Background: a spraying drone of 52 kg stands on two side members, and this is the left one. Datum: the floor under the aircraft's centre, x left, y aft, z up, in mm.

- Two brackets grip round legs of 22 over 56 of length. The leg tops are centred at (161, -205, 442) and (150, 225, 536). Both legs lie in one plane, which leans 7° with its foot outward. In it the front leg rakes 10° forward and the rear one 29° aft.
- Two M5 screws cross each leg square to that plane, 13 and 43 from its top.
- A lamp sits on the front leg 180 down, on two M4 screws 28 apart that run fore and aft.
- A cross tube meets the rear leg 420 down, on one M5 screw from the side.
- Landing: 505 N on the front foot and 260 N on the rear.
- It must stand steady on rough ground.
- 20,000 a year; wet, with chemicals.

Both legs lie in one plane, so a single bent tube can make legs, feet and the link between them, with no joint near the ground. I use 6061 tube, 22 x 1.5 mm, bent at 45 mm radius in the softer T4 temper, then aged to T6, drilled and anodised.

The rear leg is the worst case. Its foot touches 190 mm behind the end of the bracket's grip, so 260 N gives 49 N m, or 107 MPa on 464 mm³. The alloy yields at about 276 MPa. The bracket screws cross the tube square to this bending, where the wall is least stressed.

Between the feet the tube rises at 22° to a straight about 70 mm clear of the floor. The loop therefore stands on two rounded spots 670 mm apart, and stones or stubble between them don't rock it.

At the lamp and the cross tube, one wall is opened to 6.1 and 8.1 mm for sleeves that stand on the far wall, so the screws can't flatten the tube.

Each foot has a 5 mm drain through its underside. Rain and spray get in at the open tops and the screw holes, and without drains could stand 70 mm deep in each foot, where they corrode the wall from inside. The hole lies 10 mm from the lowest spot toward the other foot. There it clears a flat floor by about 1 mm, and leaves a puddle only 0.5 mm deep. It is drilled before anodising, so that its edge is coated too. It does cut the wall where bending stresses it most, but even the rear leg's 49 N m would give a nominal 133 MPa on the 370 mm³ left there, under half the yield. Mud can plug the drains, so they are poked clear when the aircraft is washed.

CAD program (CadQuery, mm):

```python
"""Landing loop left."""

from math import cos, radians, sin, tan
import cadquery as cq

LARGE_SLEEVE = 8
SMALL_SLEEVE = 6
LEG_D, LEG_WALL, LEG_BEND, LEG_SPLAY, TRACK = 22, 1.5, 45, 7, 428
LEG_TOPS = {-1: (-205, 434), 1: (225, 529)}
LEG_RAKES = {-1: 10, 1: 29}
ARCH_H, ARCH_SLOPE = 71, 22
LEG_SCREWS = [(13, 0), (43, 0)]
BRACE_DOWN = 420
SPOTLIGHT_DOWN = 180
SPOTLIGHT_SCREWS = [(-14, 0), (14, 0)]
FOOT_DRAIN_D, FOOT_DRAIN_ASIDE = 5, 10  # beside the lowest spot, so that a flat floor doesn't shut it

LOOP = cq.Plane((TRACK / 2, 0, LEG_D / 2), (0, 1, 0), (cos(radians(LEG_SPLAY)), 0, sin(radians(LEG_SPLAY))))


def leg_place(sy, down=0):
    """On a leg's axis: x down the leg, z outward."""
    turn = radians(sy * LEG_RAKES[sy] - 90)
    along = LOOP.xDir * cos(turn) + LOOP.yDir * sin(turn)
    return cq.Plane(LOOP.toWorldCoords(LEG_TOPS[sy]) + along * down, along, LOOP.zDir)


def loop_corners():
    halves = []
    for sy, (y, height) in LEG_TOPS.items():
        half_angle = (90 - LEG_RAKES[sy] - ARCH_SLOPE) / 2
        low = LEG_BEND * (1 - sin(radians(ARCH_SLOPE + half_angle)) / sin(radians(half_angle)))
        foot = y + sy * (height - low) * tan(radians(LEG_RAKES[sy]))
        halves.append([(y, height), (foot, low), (foot - sy * (ARCH_H - low) / tan(radians(ARCH_SLOPE)), ARCH_H)])
    return [LOOP.toWorldCoords(p) for p in halves[0] + halves[1][::-1]]


def foot_drains():
    """Upward through the underside of each foot, on the side of the other foot."""
    spots = []
    for sy, (y, height) in LEG_TOPS.items():
        rake = radians(LEG_RAKES[sy])
        lowest = (height - LEG_BEND) * tan(rake) - LEG_BEND / cos(rake)  # from the leg's top, outward
        spots.append((TRACK / 2, y + sy * (lowest - FOOT_DRAIN_ASIDE)))
    return cq.Workplane("XY").pushPoints(spots).circle(FOOT_DRAIN_D / 2).extrude(LEG_D / 2, both=True)


def spotlight_place():
    leg = leg_place(-1, SPOTLIGHT_DOWN)
    return cq.Plane(leg.origin, leg.xDir, leg.yDir * -1)


def saddle_place():
    """Square to the leg, facing the other loop."""
    leg = leg_place(1, BRACE_DOWN)
    inward = cq.Vector(-1, 0, 0)
    return cq.Plane(leg.origin, leg.xDir, inward - leg.xDir * inward.dot(leg.xDir))


def through(place, spots, d):
    """Holes through both walls of a leg."""
    return cq.Workplane(place).pushPoints(spots).circle(d / 2).extrude(LEG_D, both=True)


def near_wall(place, spots, d):
    """Holes through the wall on the place's low side only."""
    return cq.Workplane(place).pushPoints(spots).circle(d / 2).extrude(-LEG_D)


def make_landing_loop_left():
    path = cq.Wire.makePolygon(loop_corners()).fillet(LEG_BEND)
    top = leg_place(-1)
    loop = (
        cq.Workplane(cq.Plane(top.origin, top.yDir, top.xDir))
        .circle(LEG_D / 2)
        .circle(LEG_D / 2 - LEG_WALL)
        .sweep(path)
    )
    for sy in (-1, 1):
        loop = loop.cut(through(leg_place(sy), LEG_SCREWS, 5.3))
    return (
        loop.cut(through(spotlight_place(), SPOTLIGHT_SCREWS, 4.3))
        .cut(through(saddle_place(), [(0, 0)], 5.3))
        .cut(near_wall(spotlight_place(), SPOTLIGHT_SCREWS, SMALL_SLEEVE + 0.1))
        .cut(near_wall(saddle_place(), [(0, 0)], LARGE_SLEEVE + 0.1))
        .cut(foot_drains())
    )


result = make_landing_loop_left()
```
